- Links a ball nut to the carriage of a dosing stage.
- Datum: screw axis and the seat of the nut's collar; x towards the carriage, y back, z up, in mm.
- Ball nut from below: M16×1, 10.6 long, collar 17.5.
- Stop rings round the screw: 16.5×3 resting on the nut's upper end, 21×3 under the seat.
- It runs in a frame window, 22 wide, y=−11 to 11, with a host panel behind.
- Carriage: y=−22 to −12, edge at x=10.6. Notch 17 high, centred on z=2.7, floor at x=13.5; M4 threads in the floor at y=−17, z=−1.9/7.3.
- A bar lies across the carriage's front at y=−22. The bracket must slide 0.2 along y before it is tightened.
- Thrust 300 N along z; about 690 N on the lower stop ring.
- 200 pieces a year.

The thrust acts 17 mm behind the carriage screws, so this joint sees a twist as well as a push. Two M4 screws at 4 kN each press a tenon's end into the notch. With friction of 0.15 over a mean radius of 5 mm they hold about 340 N before it slips. If friction falls short, the tenon's flanks take the rest; the tenon is 16.95 mm high in a 17 mm notch. It is 3 mm long, 0.1 mm more than the notch is deep, so only its end seats.

The body is 21 mm wide and clears the window by 0.5 mm a side. It is 12.2 mm high. In front of the frame it reaches 6.9 mm lower, which makes room for both screws. Its front stops at y=−21.8, which leaves the 0.2 mm for aligning.

A 17 mm recess, 1.6 mm deep, locates the upper ring on the nut's end. The bracket is milled from aluminium 6061, with thread, seat and tenon end cut in one set-up.

The model, in CadQuery:

```python
"""Nut bracket."""

import cadquery as cq

CLEARANCE = {2.5: 2.9, 3: 3.4, 4: 4.5}
COUNTERBORE = {2.5: 5, 3: 6, 4: 7.5}
LEAD_IN, SMALL_LEAD_IN, THREAD_LEAD_IN = 0.3, 0.2, 0.1
STROKE = 45
LOWEST = -1.5  # lower end of the stroke, from the drawn position
OVERTRAVEL = 1.5  # from each end of the stroke to its buffer
BRIDGE_UNDER = 75
RAIL_SEAT = -2
RAIL_X = 32.5
GUIDE_H = 10
CARRIAGE_AT = (RAIL_X, RAIL_SEAT - GUIDE_H, 54)
CARRIAGE_T = 10
CARRIAGE_FACE = CARRIAGE_AT[1] - CARRIAGE_T
BRACKET_Z, BRACKET_H, BRACKET_HALF = 16.4, 12.2, 10.5
BRACKET_HEEL = 6.9  # it is deeper in front of the frame than in the window
BRACKET_FRONT = CARRIAGE_FACE + 0.2  # stays clear of the bar on the carriage's front when it is aligned
BRACKET_SCREW_Y, BRACKET_SCREWS, BRACKET_SINK = -17, (-1.9, 7.3), 5
TENON_W, TENON_L, TENON_PLAY = 17, 3, 0.05  # only its end seats, and it slides along y
TENON_Z, TENON_END = sum(BRACKET_SCREWS) / 2, BRACKET_HALF + TENON_L
BUFFER_T = 3
UPPER_BUFFER = (16.5, 10)
BUFFER_SINK_D = UPPER_BUFFER[0] + 0.5
BUFFER_SINK = round(BRACKET_Z + BRACKET_H + BUFFER_T + LOWEST + STROKE + OVERTRAVEL - BRIDGE_UNDER, 2)
NUT_D = 16


def block(x, y, z):
    """A box between two values of x, of y and of z."""
    return (
        cq.Workplane("XY")
        .box(x[1] - x[0], y[1] - y[0], z[1] - z[0], centered=False)
        .translate((x[0], y[0], z[0]))
    )


nose, flank = (BRACKET_FRONT, CARRIAGE_AT[1]), (TENON_W - TENON_PLAY) / 2
bracket = (
    block((-BRACKET_HALF, BRACKET_HALF), (BRACKET_FRONT, BRACKET_HALF), (0, BRACKET_H))
    .union(block((-BRACKET_HALF, BRACKET_HALF), nose, (-BRACKET_HEEL, 0)))
    .union(block((BRACKET_HALF, TENON_END), nose, (TENON_Z - flank, TENON_Z + flank)))
    .faces(">X").edges().chamfer(LEAD_IN)
)

# the ball nut's connecting thread
bracket = (
    bracket.copyWorkplane(cq.Workplane("XY"))
    .circle(NUT_D / 2).cutThruAll()
    .edges("%CIRCLE").edges("<Z").chamfer(THREAD_LEAD_IN)
)

bracket = (
    bracket.copyWorkplane(cq.Workplane("XY", origin=(0, 0, BRACKET_H)))
    .circle(BUFFER_SINK_D / 2).cutBlind(-BUFFER_SINK)
    .faces(">Z").edges("%CIRCLE").chamfer(SMALL_LEAD_IN)
)

bracket = (
    bracket.copyWorkplane(cq.Workplane("ZY", origin=(-BRACKET_HALF, 0, 0)))
    .pushPoints([(z, BRACKET_SCREW_Y) for z in BRACKET_SCREWS])
    .cboreHole(CLEARANCE[4], COUNTERBORE[4], BRACKET_SINK)
    .faces("<X").edges("%CIRCLE").chamfer(LEAD_IN)
)

result = bracket
```
